Our robot charges by driving over two live rails, and each rail needs a spring contact under the floor: 2,000 a year.

Datum: the M4 clamping screw, at the underside of a plastic block 21 mm above the deck. Forward is positive.

The block can support the contact from −10 to +10 mm, between two ribs 15.4 mm apart. Behind that it rests on the aluminium chassis, which lies 18 to 21 mm above the deck and has a window from −10 to +36 mm for the contact. The live contact must not touch the chassis. Forward of the screw, the floor has an opening 20 mm wide from +7 to +65 mm, at 12 to 14.5 mm above the deck. The contact must come down through it.

The rail runs along the driving direction, and its top is 8 mm above the deck. The robot meets the rail's end driving forward, and sometimes leaves in reverse. Nothing may catch.

It carries 25 A for about ten minutes, several times a shift. Contact force: 5 to 10 N. The contact must stay at least 4 mm above the open deck.

Spring and conductor can be one strip if the metal does both, so I use phosphor bronze, silvered for a low contact resistance. It is cut by laser and bent, 0.8 mm thick and 15 mm wide to fit between the ribs. Its rear end, at −7 mm, stops 3 mm short of the chassis.

From the clamped root the strip slopes down to a short flat, 46 to 52 mm ahead of the screw. The flat hangs 5.4 mm above the deck, so the rail lifts it by 2.6 mm. Over a free length of about 41 mm the strip gives 3.1 N/mm, which makes 8 N. The stress at the root is 8 x 41 / 1.6 = 205 MPa, moderate for hard spring bronze.

The front tip turns up to about 12 mm above the deck and rides on to the rail's end. The long slope does the same in reverse.

25 A through 12 mm² is 2.1 A/mm². The bends have a 2.4 mm radius, three times the thickness.

The model, in build123d:

```python
"""Charging shoe. The origin is on the screw's axis at the middle of the strip's thickness, 0.4 mm below the block's underside; +y is forward and +z up."""

from build123d import *

CLEAR = {2.5: 2.7, 3: 3.4, 4: 4.5, 5: 5.5}
SHEET_T, BEND_R = 2, 2
SHOE_W = 15
SHOE_T = 0.8
SHOE_LINE = [(-7, 0), (8, 0), (46, -14.8), (52, -14.8), (61, -8)]


def bent(plane, line, t=SHEET_T, r=BEND_R):
    """Section of a sheet that is bent along a middle line."""
    line = [Vector(p) for p in line]
    ways = [(b - a).normalized() for a, b in zip(line, line[1:])]
    left, right, radii = [], [], []
    for p, a, b in zip(line, ways[:1] + ways, ways + ways[-1:]):
        shift = Vector(-a.Y - b.Y, a.X + b.X) * (t / 2 / (1 + a.dot(b)))
        left.append(p + shift)
        right.append(p - shift)
        if turn := round(a.cross(b).Z, 6):
            radii += [(p + shift, r + t * (turn < 0)), (p - shift, r + t * (turn > 0))]
    with BuildSketch(plane) as section:
        Polygon(*right, *left[::-1], align=None)
        for corner, radius in radii:
            fillet(section.vertices().sort_by_distance(corner)[0], radius)
    return section.sketch


with BuildPart() as shoe:
    extrude(bent(Plane.YZ, SHOE_LINE, SHOE_T, 3 * SHOE_T), SHOE_W / 2, both=True)
    Cylinder(CLEAR[4] / 2, SHOE_T, mode=Mode.SUBTRACT)

result = shoe.part
```
